Design the plug that closes the back of a small air cylinder for good. It drops into a 26 mm bore onto a shoulder, and the barrel ends 3.6 mm behind that shoulder; nothing may stand out past the end, because brackets bolt flat against it. The barrel's rim is then pressed inward over the plug's outer edge as a 45° lip, reaching 0.4 mm in from the bore wall. An air drilling in the barrel wall opens as far as 0.25 mm behind the shoulder, so the seal must lie further back. Test pressure is 1.05 MPa, and a 15.4 mm bumper on the piston strikes the inner face with up to 1.3 kN. Yearly need: 30,000.

A plain disc does the job, turned from 6061-T6 bar and anodised. At 3.0 mm thick it ends 0.6 mm inside the barrel, which leaves the lip its metal. As a disc supported at its rim it sees about 1.25 × 1.05 × 13² / 3² = 25 MPa at test pressure. The bumper's blow gives more, about 0.56 × 1300 / 3² = 81 MPa, still far below the alloy's yield.

The diameter is 25.92 mm for a sliding fit. The outer rear edge has a 0.36 mm chamfer, so the pressed lip bears on a cone and does not have to fold round a sharp corner.

The O-ring groove starts 0.8 mm behind the inner face, clear of the air drilling. It is 1.4 mm wide and 24.5 mm at the root, which squeezes a 1 mm cord by 25%. A thicker cord needs a wider groove, and the land behind this one is only 0.44 mm at the rim.

The model, in build123d:

```python
"""Rear cover. Inner face at z = 0."""

from build123d import *

DEBURR = 0.2
COVER_PLAY, LAND = 0.08, 0.8
REAR_SEAT_D = 26
REAR_T = 3
REAR_ROOT_D = 24.5
REAR_GROOVE_W = 1.4
STAKE_LIP = 0.4
REAR_D = REAR_SEAT_D - COVER_PLAY
REAR_RING_Z = -LAND - REAR_GROOVE_W / 2

with BuildPart() as cover:
    with BuildSketch():
        Circle(REAR_D / 2)
    extrude(amount=-REAR_T)
    chamfer(cover.edges().sort_by(Axis.Z)[0], STAKE_LIP - COVER_PLAY / 2)
    chamfer(cover.edges().sort_by(Axis.Z)[-1], DEBURR)
    with BuildSketch(Plane.XZ), Locations((REAR_ROOT_D / 2, REAR_RING_Z)):
        Rectangle(REAR_SEAT_D - REAR_ROOT_D, REAR_GROOVE_W, align=(Align.MIN, Align.CENTER))
    revolve(axis=Axis.Z, mode=Mode.SUBTRACT)

result = cover.part
```
